Main plate of a small quadcopter; 1,200 a year. Datum: frame centre, x forward, y left, mm.

- Below: four arms at 45°, 14 wide, which slide out along their length. M3 screws from below hold them at (±25, ±25), into posts, and at (±5, ±5), where this plate must provide the thread. 1,000 N per screw.
- Thrust pulls each inner screw down with 35 N and pushes up under the plate with 50 N, 42 from the centre.
- Above: 5 mm M3 posts, also at (-78, ±15.5), (36.3, ±12.3), (77.6, ±13.8).
- Boards on M3 squares of 20 and 30.5 at the centre. Their screws enter from below; heads 5.7 x 1.65 may not obstruct the arms.
- Transmitter on a 20 square at x = -51, cooled from below. Camera, 19 wide, at x = 64.5.
- Stay outside 127 mm propeller discs at (±87.5, ±87.5).

Everything mates on two flat faces, so this is one plate routed from 3 mm phenolic laminate, which also insulates the boards.

The head seats help to set the thickness. They are 5.9 mm across and 1.8 mm deep, which sinks a 1.65 mm head clear of the sliding arms and leaves 1.2 mm of plate above it. For the inner arm screws, 3 mm is too thin for a good thread in laminate, so plain 4.2 mm holes take press nuts from above.

The body is 162.5 mm long, 37 mm wide at the tail and 34 mm at the nose, which keeps it 5.9 mm outside the propeller discs. Only four ears reach further, rounded to 7 mm about the outer screws to back each arm's full width out to the screw.

A 21.4 x 22.8 mm window lies under the camera and a 13 mm opening under the transmitter. Screw holes without a head seat have a lead-in underneath.

The model, in CadQuery:

```python
"""Floor plate."""

import math
import cadquery as cq

ARM_ANGLES = (45, 135, 225, 315)
EAR_SQUARE = 50
NUT_SQUARE = 10  # the inner arm screws and their nuts, inside both board squares
TAIL_POST = (-78, 15.5)
BAY_POST = (36.3, 12.3)
NOSE_POST = (77.6, 13.8)
TAIL_X, NOSE_X = -81, 81.5
TAIL_HALF, NOSE_HALF = 18.5, 17
FLOOR_T = 3
CORNER_R = 1.5
LEAD_IN = 0.3  # at the mouths that screws enter
SCREW_HOLE = 3.2
CLOSE_HOLE = 3.1  # for the outer arm screws
STACK_LARGE = 30.5  # 30.5 x 30.5 M3 flight controller square
STACK_SMALL = 20  # 20 x 20 M3 flight controller and video transmitter square
HEAD_WAY = 5.9  # width of the head seats
HEAD_SEAT = 1.8  # sinks the head into the floor's underside
OUTER_SCREW_AT = EAR_SQUARE / math.sqrt(2)
INNER_SCREW_AT = NUT_SQUARE / math.sqrt(2)
BOARD_SCREWS_AT = (STACK_SMALL / math.sqrt(2), STACK_LARGE / math.sqrt(2))
ROOT_HALF = 7
FLOOR_EAR_R = ROOT_HALF
FLOOR_TAIL_EAR_X, FLOOR_NOSE_EAR_X = -36.8, 37.3  # where the ears leave the sides
FLOOR_BLEND_R = 3
FLOOR_TAIL_RECESS = [(TAIL_X, 8.8), (-77.3, 5.3)]
FLOOR_NOSE_RECESS = [(NOSE_X, 11), (79.3, 8.3)]
CAMERA_WINDOW_X, CAMERA_WINDOW = 64.5, (21.4, 22.8)
REAR_BAY_X, REAR_OPENING = -51, 13
FLOOR_SLOT_XS, FLOOR_SLOT = (-68, -36, 27.7), (20, 3.4)
FLOOR_VENT = [(13.3, 0), (21.3, -8.5), (21.3, 8.5)]
TIE_HOLE = (-31.5, 14.8)
NUT_SHANK_D = 4.2  # the press nut's knurl, 4.7 across, cuts its own grooves in a hole of this size


def both_sides(*points):
    """Each point and its twin across the centre line."""
    return [(x, side * y) for x, y in points for side in (1, -1)]


def on_arms(radius):
    """The point at that radius on each arm."""
    return [(radius * math.cos(math.radians(a)), radius * math.sin(math.radians(a))) for a in ARM_ANGLES]


EAR_POSTS = on_arms(OUTER_SCREW_AT)
INNER_SCREWS = on_arms(INNER_SCREW_AT)
TAIL_POSTS = both_sides(TAIL_POST)
NOSE_POSTS = both_sides(BAY_POST, NOSE_POST)
REAR_STACK = both_sides(*[(REAR_BAY_X + way * STACK_SMALL / 2, STACK_SMALL / 2) for way in (1, -1)])
CENTRE_STACKS = [point for radius in BOARD_SCREWS_AT for point in on_arms(radius)]
FLOOR_HOLES = TAIL_POSTS + NOSE_POSTS + REAR_STACK + both_sides(TIE_HOLE)


def ear_corner(way, radius, start, end):
    """Where the two flanks of an ear meet: each runs from its foot and touches a circle round the ear post."""
    centre_x, centre_y = way * EAR_SQUARE / 2, EAR_SQUARE / 2
    slopes = []
    for (x, y), turn in ((start, 1), (end, -1)):
        dx, dy = centre_x - x, centre_y - y
        lean = math.asin(radius / math.hypot(dx, dy))
        slopes.append(math.tan(math.atan2(dy, dx) + turn * lean))
    (x1, y1), (x2, y2), (m1, m2) = start, end, slopes
    x = (y2 - y1 + m1 * x1 - m2 * x2) / (m1 - m2)
    return x, y1 + m1 * (x - x1)


def ear(way, radius, start, end, start_r, end_r):
    """Corners (x, y, radius) of an ear, from tail to nose."""
    return [(*start, start_r), (*ear_corner(way, radius, start, end), radius), (*end, end_r)]


def rounded(corners, radius):
    return [(x, y, radius) for x, y in corners]


def rounded_outline(corners):
    """A polygon from its corners (x, y, radius)."""
    points = [(x, y) for x, y, _ in corners]
    outline = cq.Sketch().polygon(points + points[:1])
    for x, y, r in corners:
        outline = outline.reset().vertices(cq.selectors.NearestToPointSelector((x, y, 0))).fillet(r)
    return outline.reset()


def plate_outline(left_side):
    """A symmetric plate from the corners (x, y, radius) of its left side, listed from tail to nose."""
    return rounded_outline([(x, -y, r) for x, y, r in left_side] + left_side[::-1])


FLOOR_NOSE = rounded([(NOSE_X, NOSE_HALF), *FLOOR_NOSE_RECESS], CORNER_R)

# Between the ears the edge follows the arms' sides.
waist_x = TAIL_HALF - ROOT_HALF * math.sqrt(2)
side = [
    *rounded([*FLOOR_TAIL_RECESS[::-1], (TAIL_X, TAIL_HALF)], CORNER_R),
    *ear(-1, FLOOR_EAR_R, (FLOOR_TAIL_EAR_X, TAIL_HALF), (-waist_x, TAIL_HALF), FLOOR_BLEND_R, FLOOR_BLEND_R),
    *ear(1, FLOOR_EAR_R, (waist_x, TAIL_HALF), (FLOOR_NOSE_EAR_X, NOSE_HALF), FLOOR_BLEND_R, FLOOR_BLEND_R),
    *FLOOR_NOSE,
]
outline, vent = plate_outline(side), rounded_outline(rounded(FLOOR_VENT, CORNER_R))
window = cq.Sketch().rect(*CAMERA_WINDOW).vertices().fillet(CORNER_R).reset()

openings = (
    cq.Workplane("XY")
    .placeSketch(vent, window.moved(cq.Location((CAMERA_WINDOW_X, 0, 0))))
    .extrude(FLOOR_T)
    .pushPoints([(REAR_BAY_X, 0)])
    .circle(REAR_OPENING / 2)
    .extrude(FLOOR_T)
    .pushPoints([(x, 0) for x in FLOOR_SLOT_XS])
    .slot2D(*FLOOR_SLOT, 90)
    .extrude(FLOOR_T)
)

floor = cq.Workplane("XY").placeSketch(outline).extrude(FLOOR_T).cut(openings)

# All screws enter from the underside.
floor = floor.faces("<Z").workplane(origin=(0, 0, 0))
for points, d in ((FLOOR_HOLES, SCREW_HOLE), (EAR_POSTS, CLOSE_HOLE), (INNER_SCREWS, NUT_SHANK_D)):
    floor = floor.pushPoints(points).cskHole(d, d + 2 * LEAD_IN, 90)
floor = floor.pushPoints(CENTRE_STACKS).cboreHole(SCREW_HOLE, HEAD_WAY, HEAD_SEAT)

result = floor
```
